Once a tablet press has metered the powder, every die must be struck off level with the table and the surplus led into a return groove. The turret turns clockwise from above at 40 rpm and carries 12 mm die bores at radius 260 mm and the groove at radii 218–238 mm in a hard-chromed table; the part sits on the feeder's upright rear face, 195 mm behind the turret's axis, where two M4 threads lie 156 and 176 mm to the left of the axis and 17 mm above the table, and where upper punch tips pass at least 26 mm above the table. It meets dry food powder and is taken off for washing, and 80 are needed a year.

To level a die the edge has to run practically on the table, which passes at 0.26 × 2π × 40 / 60 = 1.1 m/s. PTFE slides on the chrome and wears in its place. The part is a plain strip, 80 × 23 × 3 mm, milled and drilled.

Its edge is set 0.02 mm above the table. The two 4.5 mm holes give the M4 screws 0.25 mm of play each way, so the fitter can set that gap and take up wear.

The strip reaches from 122 to 202 mm left of the axis, which is from radius √(122² + 195²) = 230 mm to 281 mm. It therefore covers the whole die bore and ends over the middle of the groove. The dies cross it at 41°, so the powder held back slides inward along the strip and drops into the groove. With its top 23 mm above the table, it stays below the upper punches.

The part in FreeCAD (millimetres):

```python
"""Scraper. Levels the dies, and leads the surplus inward into the return groove.
The origin lies on the turret's axis, level with the feeder's sole, 0.08 above the table; x points right and y to the rear"""

import FreeCAD as App
import Part
from FreeCAD import Vector

TABLE_Z = 1111
SOLE_Z = TABLE_Z + 0.08
FEEDER_Y = 195
SCRAPER_SCREWS = [Vector(x, FEEDER_Y, 17) for x in (-156, -176)]
SCRAPER_X = (-202, -122)

x0, x1 = SCRAPER_X
z0, z1 = TABLE_Z - SOLE_Z + 0.02, 23
blade = Part.makeBox(x1 - x0, 3, z1 - z0, Vector(x0, FEEDER_Y, z0))
holes = [Part.makeCylinder(4.5 / 2, 5, point, Vector(0, 1, 0)) for point in SCRAPER_SCREWS]

result = blade.cut(holes)
Part.show(result)
```
